- Rain cover over the vent in the roof of a mine truck's brake resistor box.
- Datum: the middle of the box's roof, which is 2,020 mm long (fore and aft) and 1,688 mm wide. The vent in it is 1,620 x 1,280 mm.
- Two end plates, 4 mm steel, close the cover's left and right ends. They stand 1,688 mm apart, rise 300 mm above the roof and are 2,160 mm long, with top corners of 14 mm radius. The cover fits between them.
- Fans blow most of the heat out sideways; what rises must still escape here.
- Nothing may stand higher than 700 mm above the roof.
- Hot air, rain, dust.
- 50 a year.

The cover must shed rain and still let hot air out. I fold one 4 mm S355 sheet to a wide U, turned upside down: a top 2,160 mm long and two sides 300 mm deep.

It is 70 mm longer than the roof at the front and at the rear. Warm air rises through the vent, turns under the top and leaves downward through two slots 66 mm wide, about 0.22 m² together. Rain would have to turn upward past the roof's edge and then blow 200 mm inward to reach the vent. The slots are too small for the resistor's whole heat, which is why the fans blow sideways.

The bends have a 10 mm inner radius, so their outside matches the end plates' 14 mm corners, and the 1,688 mm width fits between the plates. The flat top has no ribs. It may drum, and it isn't a place to stand.

The model, in CadQuery:

```python
"""Grid box lid, drawn upside down: y = 0 is the top's outer face, 300 mm above the box's roof, and y runs down.
x runs forward from the roof's middle, and z to the left from the right end plate."""

import cadquery as cq

SKIN = 4
GRID_BOX = (-3700, -2020, -1280, 740, 720)
GRID_LID_H = 300
GRID_LID_OUT = 70


def channel(width, depth, t, length, r=None):
    """A folded U: its web on y = 0, its legs toward +y, z = 0 to length."""
    r = r or 2.5 * t
    inside = (
        cq.Workplane("XY", origin=(0, t, 0))
        .box(width - 2 * t, depth - t, length, centered=(True, False, False))
        .edges("|Z and <Y")
        .fillet(r)
    )
    return (
        cq.Workplane("XY")
        .box(width, depth, length, centered=(True, False, False))
        .edges("|Z and <Y")
        .fillet(r + t)
        .cut(inside)
    )


GRID_W, GRID_L = GRID_BOX[1] - GRID_BOX[0], GRID_BOX[3] - GRID_BOX[2]


def make_grid_box_lid():
    return channel(GRID_L + 2 * GRID_LID_OUT, GRID_LID_H, SKIN, GRID_W + 2 * SKIN)


result = make_grid_box_lid()
```
